The last axis of a robot arm turns ±350°, and a hose runs past it to the tool. This part keeps the hose in place beside the tool's stem.

- Stem: a 20 mm round bar. Its axis is the datum.
- Threads in the stem: two M3, 6.5 mm deep, 30 mm apart along the bar, facing the part.
- Hose: 13.4 mm across, centred 30 mm from the stem's axis midway between the threads. It crosses the bar's direction at 62°.
- The hose must slide freely lengthwise. When the axis winds it up, it must leave the part by itself and find its way back.
- Only the hose's own pull acts on it.
- Splashed with drinks, rinsed daily, in plain view.
- 1,000 a year.

A closed clip would tear at the hose as soon as the axis winds it up, so I use an open fork. The gap is 16 mm wide at its root, 2.6 mm more than the hose, and opens slightly outwards. Its sides run on to about 6 mm past the hose, enough to keep it in place in normal work.

On flat tips, about 10 mm wide, a hose that comes back more than about 8 mm off the middle would lie on a tip and stay out, and square edges round the gap would chafe it as it slides. So the tips slope into the gap at 30°, and lead back a hose that is up to about 17 mm off. They run into the gap with a radius of 2 mm, and the edges round the gap and the outsides of the tips are rounded by 1 mm.

The part is moulded in PA6 with 30% glass, which stays stiff in thin walls. The body is 38 × 26 mm and 40.5 mm high, and solid prongs of 11 mm would sink and warp. I hollow them from the top to walls of about 2 mm, which thin to 1.5 mm beside the gap at the tips, and the screws sit at the bottom of these pockets with 2.5 mm of plastic between their heads and the bar. A second pocket under the fork leaves a 2 mm floor.

The foot is a shallow saddle for the 20 mm bar. It runs askew by 28°, as do the two screws, so that the fork faces along the hose.

CAD program (build123d, mm):

```python
"""Stem clamp. Saddled on the stem; its fork guides the hose, and is open so that the last axis can wind the hose up.
The origin lies on the stem's axis, midway between its threads. y points out to the hose, which runs along z; the stem lies in the xz plane, 28 degrees from x."""

import math
from collections import namedtuple
from functools import cache
from build123d import *

POSE = {"A1": 0, "A2": -141, "A3": 141, "A4": 0, "A5": -28, "A6": 0}
PITCH = {3: 0.5, 4: 0.7, 5: 0.8, 6: 1, 8: 1.25, 16: 1.5}
CLEAR = {3: 3.4, 4: 4.5, 5: 5.5, 6: 6.6, 8: 9, 10: 11}
LEAD_IN = 0.5
WALL = 2.5
MOULD_DRAFT = 1
CORE_DRAFT = 0.55
NOTCH_V = 120
NOTCH_DEEP = 1.2
NOTCH_LONG = 4
NOTCH_CUTTER = 8
STEM_D = 20
HOSE_STEM = (30, 30)
GUIDE_SIZE, GUIDE_FOOT, GUIDE_SEAT, GUIDE_TOP, GUIDE_FORK, GUIDE_SCREW = (38, 26), 8.5, 12.5, 50, 16, 15  # size across; foot, screw seat and top (before rounding) from the stem's axis; width of the gap; half the distance between the screws
GUIDE_SLOPE, GUIDE_LIP, GUIDE_EDGE = 30, 2, 1  # slope of the tips in degrees; radius where they run into the gap; radius of the edges round gap and tips


def left(y, x=0, z=0):
    return Plane((x, y, z), x_dir=(1, 0, 0), z_dir=(0, 1, 0))


def right(y, x=0, z=0):
    return Plane((x, y, z), x_dir=(1, 0, 0), z_dir=(0, -1, 0))


def top(z, x=0, y=0):
    return Plane((x, y, z), x_dir=(1, 0, 0), z_dir=(0, 0, 1))


def front(x, y=0, z=0):
    return Plane((x, y, z), x_dir=(0, 1, 0), z_dir=(1, 0, 0))


CENTRE = ((0, 0),)


def polar(r, angle):
    return r * math.cos(math.radians(angle)), r * math.sin(math.radians(angle))


def ring(pcd, n, start=None):
    """A bolt circle; the holes straddle the x axis unless a start is given."""
    return [polar(pcd / 2, (180 / n if start is None else start) + k * 360 / n) for k in range(n)]


def rod(plane, d, low, high):
    return Solid.make_cylinder(d / 2, high - low, plane.offset(low))


def rise(high, draft=MOULD_DRAFT):
    return high * math.tan(math.radians(draft))


def oblong(size, r, middle=(0, 0)):
    with BuildSketch() as outline:
        with Locations(middle):
            RectangleRounded(*size[:2], r)
    return outline.sketch


def section(profile):
    """The half section of a round piece, ready to revolve about z."""
    return Face(Wire.make_polygon([(r, 0, z) for r, z in profile]))


Seat = namedtuple("Seat", "name plane d depth fit points", defaults=(False, CENTRE))  # round and flat-bottomed; a fit has a lead-in
Pocket = namedtuple("Pocket", "name plane outline depth")
Notch = namedtuple("Notch", "name plane")  # a V along the plane's x, by which an axis is zeroed
Holes = namedtuple("Holes", "name plane points d depth kind through", defaults=("drill", True))  # drill, sink, ream or tap


def hole_profile(f):
    r = f.d / 2
    if isinstance(f, Seat):
        mouth = [(r + LEAD_IN, 0), (r, -LEAD_IN)] if f.fit else [(r, 0)]
    elif f.kind == "sink":  # ISO 10642
        head = 1.12 * next(m for m in CLEAR if CLEAR[m] == f.d)
        mouth = [(head, 0), (r, r - head)]
    else:
        mouth = [(r, 0)]
    floor = [(r, -f.depth)]
    if isinstance(f, Holes) and f.kind == "tap" and not f.through:
        floor += [(r - PITCH[f.d] / 2, -f.depth), (r - PITCH[f.d] / 2, -f.depth - 2 * PITCH[f.d])]
    if isinstance(f, Holes) and f.kind == "ream" and not f.through:
        floor += [(r - 0.1, -f.depth), (r - 0.1, -f.depth - 0.6)]
    return [(0, 0), *mouth, *floor, (0, floor[-1][1])]


@cache
def notch_cutter():
    """What a pointed cutter sweeps along a notch."""
    r, half = NOTCH_CUTTER / 2, NOTCH_LONG / 2
    high = r / math.tan(math.radians(NOTCH_V / 2)) - NOTCH_DEEP
    with BuildPart(mode=Mode.PRIVATE) as cutter:
        extrude(Face(Wire.make_polygon([(0, 0, -NOTCH_DEEP), (0, r, high), (0, -r, high)])), amount=half, both=True)
        for s in (-1, 1):
            revolve(Face(Wire.make_polygon([(s * half, 0, -NOTCH_DEEP), (s * half, -s * r, high), (s * half, 0, high)])), Axis((s * half, 0, 0), (0, 0, 1)), 180)
    return cutter.part


def machine(features):
    """Cuts the features from the piece that is being built."""
    cutters = []
    for f in features:
        if isinstance(f, Pocket):
            cutters.append(Solid.extrude(f.plane * f.outline.face(), -f.plane.z_dir * f.depth))
        elif isinstance(f, Notch):
            cutters.append(f.plane.location * notch_cutter())
        else:
            cutters += [f.plane.location * Pos(*p) * Solid.revolve(section(hole_profile(f)), 360, Axis.Z) for p in f.points]
    add(cutters, mode=Mode.SUBTRACT)


GUIDE_STEM = Plane(Rot(0, POSE["A5"], 0) * front(0).location)
GUIDE_SCREWS = ring(2 * GUIDE_SCREW, 2, POSE["A5"])

long, wide = GUIDE_SIZE
with BuildPart() as clamp:
    extrude(left(GUIDE_FOOT) * oblong(GUIDE_SIZE, 3), amount=GUIDE_TOP - GUIDE_FOOT, taper=CORE_DRAFT)
    with BuildSketch(top(0, 0, HOSE_STEM[1] - GUIDE_FORK / 2)) as fork:
        Trapezoid(GUIDE_FORK + 2 * rise(24), 24, 90 - MOULD_DRAFT, rotation=180, align=(Align.CENTER, Align.MAX))
        fillet(fork.vertices().group_by(Axis.Y)[0], GUIDE_FORK / 2 - 2)
        low = GUIDE_TOP - HOSE_STEM[1] + GUIDE_FORK / 2 - rise(long / 2, GUIDE_SLOPE)
        high = low + rise(long, GUIDE_SLOPE)
        Polygon((0, low), (long, high), (-long, high), align=None)  # the tips slope into the gap and lead the hose back
        fillet(fork.vertices().sort_by(Axis.Y)[-4:-2], GUIDE_LIP)
    extrude(amount=wide, both=True, mode=Mode.SUBTRACT)
    for x, _ in GUIDE_SCREWS:  # the screws sit in the hollow prongs
        extrude(right(GUIDE_TOP, x) * oblong((6.9, wide - 4.4), 1.5), amount=GUIDE_TOP - GUIDE_SEAT, taper=CORE_DRAFT, mode=Mode.SUBTRACT)
        fillet(clamp.faces(Select.LAST).sort_by(Axis.Y)[0].edges(), 0.3)
    extrude(left(GUIDE_FOOT) * oblong((GUIDE_FORK, wide - 2 * WALL), 2), amount=HOSE_STEM[1] - GUIDE_FORK / 2 - 2 - GUIDE_FOOT, taper=MOULD_DRAFT, mode=Mode.SUBTRACT)
    fillet(clamp.faces(Select.LAST).sort_by(Axis.Y)[-1].edges(), WALL / 2)
    add(rod(GUIDE_STEM, STEM_D, -long, long), mode=Mode.SUBTRACT)
    machine([Holes("screws", left(GUIDE_SEAT), GUIDE_SCREWS, CLEAR[3], GUIDE_SEAT - GUIDE_FOOT)])
    # From both ends of the gap's floor, the rounding runs on along the gap and round the tips
    fillet(clamp.faces().filter_by(Axis.Y).sort_by(Axis.Y)[-1].edges().sort_by(Axis.Z)[::3], GUIDE_EDGE)

result = clamp.part
```
